The outlet of a drone's pesticide tank ends in a barrel with an outside thread M48 x 2, 16 mm long, that holds a strainer. Ahead of the strainer sits a self-closing stop valve, which the strainer's end holds open. This part draws a hose adapter against the barrel's end by hand and is undone for cleaning. The adapter is a disc 45.5 mm in diameter that stands still; its outer face lies about 4 mm beyond the barrel's end. Two hoses leave it side by side, 10 mm either side of the axis, and with their clips they fit within a 37 mm circle. The part must slip back over both. Liquid pressure is only about 0.05 bar, but gloves are wet and the chemicals harsh. The moulding shop has no unscrewing cores. One goes on each of 4,000 aircraft a year.

Polypropylene stands the chemicals, and the low pressure asks little of it. Without an unscrewing core the thread cannot be moulded, so the nut is moulded with a plain bore of about 46 mm and the thread is cut on the lathe.

The end wall is 3 mm thick with a 41 mm hole. That passes both hoses and their clips, and still leaves a ring 2.2 mm wide to press on the adapter's 45.5 mm disc.

Behind this shoulder, 4 mm of the bore are relieved to 48.2 mm. The threading tool runs out there, and the barrel's end lies just where the relief stops. All 12 mm of thread, six turns, therefore hold.

The body is 54 mm across, which leaves about 3 mm of wall outside the thread. Eight ribs along it give a wet glove its grip. The outside has 1 degree of draft.

The part in build123d (millimetres):

```python
"""Strainer nut. z = 0 is its shoulder; M48 x 2. Its first two turns let the strainer back, and the stop valve shuts the tank."""

import math
from build123d import *

STRAINER_D = 48
STRAINER_PITCH = 2
STRAINER_GRIP = 16
CUT = Mode.SUBTRACT


def tan(angle):
    return math.tan(math.radians(angle))


def outline(corners):
    """A flat face through corners (x, y) or (x, y, radius)."""
    points = [Vector(*c[:2]) for c in corners]
    if sum(a.cross(b).Z for a, b in zip(points, points[1:] + points[:1])) < 0:
        return outline(corners[::-1])
    turns = []
    for k, (corner, p) in enumerate(zip(corners, points)):
        if len(corner) < 3 or not corner[2]:
            turns.append([p])
            continue
        back, on = (points[k - 1] - p).normalized(), (points[(k + 1) % len(points)] - p).normalized()
        half = math.acos(back.dot(on)) / 2
        reach = corner[2] / math.tan(half)
        turns.append([p + back * reach, p + (back + on).normalized() * (corner[2] / math.sin(half) - corner[2]), p + on * reach])
    edges = []
    for turn, following in zip(turns, turns[1:] + turns[:1]):
        if len(turn) == 3:
            edges.append(Edge.make_three_point_arc(*turn))
        if (following[0] - turn[-1]).length > 1e-6:
            edges.append(Edge.make_line(turn[-1], following[0]))
    return Face(Wire(edges))


def oblong(w, h, r=0, x=0, y=0):
    return outline([(x + i * w / 2, y + j * h / 2, r) for i, j in ((-1, -1), (1, -1), (1, 1), (-1, 1))])


def prism(face, z0, z1, draft=0, on=Plane.XY, mode=Mode.ADD):
    """Extrudes a face from height z0 to z1 over a plane; with draft it narrows toward z1."""
    solid = extrude(face, amount=abs(z1 - z0), dir=(0, 0, 1), taper=draft, mode=Mode.PRIVATE)
    add(on * Pos(0, 0, z0) * (solid if z1 > z0 else solid.mirror(Plane.XY)), mode=mode)


def rounds(d, z0, z1, at=((0, 0),), draft=0, on=Plane.XY, mode=Mode.ADD):
    """Round bosses of diameter d at z0; with draft they narrow toward z1."""
    high, solids = abs(z1 - z0), []
    for x, y in at:
        foot = Plane((x, y, z0), z_dir=(0, 0, z1 - z0))
        solids.append(on * (Solid.make_cone(d / 2, d / 2 - high * tan(draft), high, foot) if draft else Solid.make_cylinder(d / 2, high, foot)))
    add(solids, mode=mode)


def holes(d, z0, z1, at=((0, 0),), draft=0, on=Plane.XY):
    rounds(d, z0, z1, at, draft, on, CUT)


def strainer_nut_moulding():
    with BuildPart() as nut:
        rounds(STRAINER_D + 6, -STRAINER_GRIP, 3, draft=1)
        with PolarLocations(STRAINER_D / 2 + 3.5, 8):
            prism(oblong(4, 3, 1), -STRAINER_GRIP, 1, 1)
        holes(STRAINER_D - STRAINER_PITCH + 0.15, -STRAINER_GRIP, 0, draft=0.55)
        holes(STRAINER_D - 7, 0, 3, draft=1)  # passes over both hoses and their clips
    return nut.part


with BuildPart() as nut:
    add(strainer_nut_moulding())
    holes(STRAINER_D, -STRAINER_GRIP, 0)
    holes(STRAINER_D + 0.2, -4, 0)

result = nut.part
```
